- Encloses a 7 inch touch screen on the post of a driverless truck, its middle 1.53 m above the floor. People read it standing, so the screen should lean back by 5 to 10°.
- Screen: frame 192 × 144 mm in front; body 164 × 120 mm, 26 mm deep, behind; four M4 threads at ±88 and ±66 mm from its centre.
- The housing closes against an upright back panel, 203 mm wide and 3 mm thick. The panel has a folded lip above and below, their outer faces 194 mm apart. Each lip has M3 threads at ±70 mm from the middle, 14 mm in front of the panel's back face.
- Leave 20 mm behind the screen's body for its cable.
- The housing must come off with the screen in it, by those M3 screws.
- Within reach of hands, indoors; 300 a year.

The back is upright and the screen leans, so the housing is a wedge. I fold it from one laser-cut blank of 2 mm DC01: a sloping face with four sides turned back.

I choose a lean of 6°. Over a height of 198 mm it makes the lower side 69 mm deep and the upper one 48 mm. At the top of the screen's body, where room is least, about 23 mm stays free for the cable. Upper and lower side are bent to 84° and 96°, so both come out level and lie against the back panel's lips. These fill the 194 mm between them without play, so the sheet has to spring a little over the paint. Each has two 4 mm holes, 14 mm from the rear edge, for the M3 screws.

The housing is 208 mm wide, which leaves half a millimetre on each side of the panel. The face has a 165 × 121 mm opening, half a millimetre larger all round than the screen's body, and four 4.5 mm holes for its screws. The screen's frame covers the cut edge. Tumbling rounds the others.

CAD program (build123d, mm):

```python
"""Screen housing. Lies on its sloping face, y up the slope, z toward the post."""

import math
from build123d import *

Z = Vector(0, 0, 1)
SIDES = (-1, 1)  # left, right
CUT = Mode.SUBTRACT
CLEAR = {3: 3.4, 4: 4.5, 5: 5.5, 6: 6.6, 8: 9, 10: 11, 12: 13.5}
SKIN = 2
SCREEN_W = 208
SCREEN_Z = (1430, 1628)
SCREEN_DEEP = 69
SCREEN_TILT = 6
SCREEN_H = (SCREEN_Z[1] - SCREEN_Z[0]) / math.cos(math.radians(SCREEN_TILT))
SCREEN_SHALLOW = SCREEN_DEEP - SCREEN_H * math.sin(math.radians(SCREEN_TILT))
SCREEN_SCREWS = (-70, 70)
HMI_BODY = (164, 120)
HMI_SCREWS = [(s * 88, k * 66) for s in SIDES for k in SIDES]


def outline(*corners, mode=Mode.ADD):
    """A polygon in the open sketch; a third number rounds that corner."""
    face = Face(Wire.make_polygon([c[:2] for c in corners]))
    for x, y, r in (c for c in corners if len(c) == 3):
        face = face.fillet_2d(r, [face.vertices().sort_by_distance((x, y, 0))[0]])
    add(face if face.normal_at().Z > 0 else -face, mode=mode)


def block(x0, x1, y0, y1, z0, z1, r=0, mode=Mode.ADD):
    """A box, with its upright edges rounded."""
    box = Solid.make_box(x1 - x0, y1 - y0, z1 - z0, Plane((x0, y0, z0)))
    add(box.fillet(r, box.edges().filter_by(Axis.Z)) if r else box, mode=mode)


def pegs(d, points, length, way=Z, mode=Mode.ADD):
    """Cylinders that start at the points."""
    add([Solid.make_cylinder(d / 2, length, Plane(origin=p, z_dir=way)) for p in points], mode=mode)


def drill(d, points, depth, way=-Z):
    pegs(d, points, depth, way, CUT)


def on(spots, z=0):
    return [(x, y, z) for x, y in spots]


def bend(plane, a, b, angle, t, r):
    """Bends the sheet that lies on plane along its edge a to b, toward the left of that edge and up. Gives the flange's plane: x along the edge, y outward."""
    a, b, up = plane.from_local_coords((*a, 0)), plane.from_local_coords((*b, 0)), plane.z_dir
    along = (b - a).normalized()
    centre, spin = a + up * (t + r if angle > 0 else -r), Axis((0, 0, 0), along * math.copysign(1, angle))
    revolve(Face(Wire.make_polygon([a, b, b + up * t, a + up * t])), Axis(centre, spin.direction), abs(angle))
    return Plane(origin=centre + (a - centre).rotate(spin, abs(angle)), x_dir=along, z_dir=up.rotate(spin, abs(angle)))


def flange(plane, a, b, angle, t, r, length):
    """A bend with a plain flange of that flat length."""
    leg = bend(plane, a, b, angle, t, r)
    add(Solid.make_box(math.dist(a, b), length, t, leg))
    return leg


def setback(angle, t, r):
    return (t + r) * math.tan(math.radians(angle / 2))


upper, lower, corner = 90 - SCREEN_TILT, 90 + SCREEN_TILT, 2 * SKIN
x, top, low = SCREEN_W / 2 - corner, SCREEN_H / 2 - setback(upper, SKIN, SKIN), setback(lower, SKIN, SKIN) - SCREEN_H / 2
sin, cos = math.sin(math.radians(SCREEN_TILT)), math.cos(math.radians(SCREEN_TILT))
with BuildPart() as housing:
    block(-x, 0, low, top, 0, SKIN)
    for a, b, angle, deep in (((-x, top), (0, top), upper, SCREEN_SHALLOW), ((0, low), (-x, low), lower, SCREEN_DEEP)):
        leg = flange(Plane.XY, a, b, angle, SKIN, SKIN, deep - setback(angle, SKIN, SKIN))
        with BuildSketch(leg):
            with Locations((x + SCREEN_SCREWS[0] if a[0] else -SCREEN_SCREWS[0], deep - setback(angle, SKIN, SKIN) - 14)):
                Circle(2)
        extrude(amount=SKIN, mode=CUT)
    with BuildSketch(bend(Plane.XY, (-x, low), (-x, top), 90, SKIN, SKIN)):
        foot, head = -SCREEN_H / 2 - low, SCREEN_H / 2 - low
        outline((0, 0), (top - low, 0), (head + 8 * sin, 8 - corner), (head + SCREEN_SHALLOW * sin, SCREEN_SHALLOW * cos - corner), (foot + SCREEN_DEEP * sin, SCREEN_DEEP * cos - corner), (foot + 8 * sin, 8 - corner))
    extrude(amount=SKIN)
    mirror(about=Plane.YZ)
    block(-HMI_BODY[0] / 2 - 0.5, HMI_BODY[0] / 2 + 0.5, -HMI_BODY[1] / 2 - 0.5, HMI_BODY[1] / 2 + 0.5, 0, SKIN, 3, CUT)
    drill(CLEAR[4], on(HMI_SCREWS), SKIN, Z)

result = housing.part
```
